Grippers bolt to the end of a robot's wrist through this piece, which sits on the output of the last reducer. Toward the tool it must be an ISO 9409-1-40-4-M6 face: rim Ø50 h8, recess Ø25 H7, four M6 on a 40 mm circle and a Ø6 H7 pin hole on the same circle. That face lies 10 mm ahead of the reducer's. The reducer offers a Ø20 centring bore 3 mm deep, eight M3 threads on a 59 mm circle, and a Ø3 dowel standing 4 mm proud, 17 mm from the axis and opposite the pin hole. The payload's centre is 80 mm ahead of the tool face and 50 mm off the axis, where a hard stop puts 350 N; the drive's peak torque is 34 N m. Coolant reaches it, and tools are changed often. Make 800 a year.

Repeated tool changes wear threads and the rim, so the flange is C45 steel, turned in one piece, with nickel plating against coolant.

Toward the reducer a Ø20 spigot, 2 mm long and 0.03 mm under size, centres it. The dowel enters a slot 3 mm wide that points at the axis, with 1 mm of room either way. It sets the angle and leaves the centring to the spigot.

A base of Ø68, 4 mm thick, carries the eight M3 screws outside the Ø50 rim. They are countersunk, so nothing stands in the tool's way; the heads clear the rim by 1.1 mm. The hard stop tilts the flange with at most 350 × √(0.09² + 0.05²) = 36 N m, or 4 × 36,000/(8 × 59) = 305 N on the worst screw. To hold 34 N m by friction each needs 34,000/29.5/8/0.15 = 960 N of preload, which an M3 gives.

The M6 threads run through the full 10 mm. The Ø25 recess is 6 mm deep and leaves a floor at least 4 mm thick.

The part in CadQuery (millimetres):

```python
"""Tool flange."""

import cadquery as cq

TO_FLANGE = 95
PLAY, LEAD_IN = 0.03, 0.5  # off the diameter of every pilot; chamfer at every seat
SLOT_FLOAT = 1  # a clocking dowel's room along its slot, either way
FLANGE_BASE, FLANGE_BASE_D, FLANGE_D, FLANGE_RECESS, FLANGE_PCD = 85, 68, 50, 25, 40  # ISO 9409-1-40-4-M6
CLEAR = 3.4
BOLT_COUNT, BOLT_PCD, BOLT_GRIP = 8, 59, 4
DOWEL_AT, DOWEL_D, DOWEL_LENGTH = (0, -17), 3, 8

FLANGE_HIGH, FLANGE_SPIGOT, SUNK_HEAD = TO_FLANGE - FLANGE_BASE, 20, 6.72

spigot, base, r, recess = (FLANGE_SPIGOT - PLAY) / 2, FLANGE_BASE_D / 2, FLANGE_D / 2, FLANGE_RECESS / 2
flange_profile = [
    (0, -2),
    (spigot - LEAD_IN, -2),
    (spigot, -2 + LEAD_IN),
    (spigot, 0),
    (base, 0),
    (base, BOLT_GRIP - LEAD_IN),
    (base - LEAD_IN, BOLT_GRIP),
    (r, BOLT_GRIP),
    (r, FLANGE_HIGH - LEAD_IN),
    (r - LEAD_IN, FLANGE_HIGH),
    (recess + LEAD_IN, FLANGE_HIGH),
    (recess, FLANGE_HIGH - LEAD_IN),
    (recess, FLANGE_HIGH - 6),
    (0, FLANGE_HIGH - 6),
]

result = (
    cq.Workplane("XZ")
    .polyline(flange_profile)
    .close()
    .revolve(360, (0, 0, 0), (0, 1, 0))
    # countersunk screws
    .copyWorkplane(cq.Workplane("XY", origin=(0, 0, BOLT_GRIP)))
    .polarArray(BOLT_PCD / 2, 180 / BOLT_COUNT, 360, BOLT_COUNT)
    .cskHole(CLEAR, SUNK_HEAD, 90)
    # four M6 and the 6 H7 pin hole
    .copyWorkplane(cq.Workplane("XY", origin=(0, 0, FLANGE_HIGH)))
    .polarArray(FLANGE_PCD / 2, 45, 360, 4)
    .hole(6)
    .copyWorkplane(cq.Workplane("XY", origin=(0, 0, FLANGE_HIGH)))
    .pushPoints([(0, FLANGE_PCD / 2)])
    .hole(6)
    # dowel slot
    .copyWorkplane(cq.Workplane("XY"))
    .pushPoints([DOWEL_AT])
    .slot2D(DOWEL_D + 2 * SLOT_FLOAT, DOWEL_D, 90)
    .cutBlind(DOWEL_LENGTH / 2 + 1)
)
```
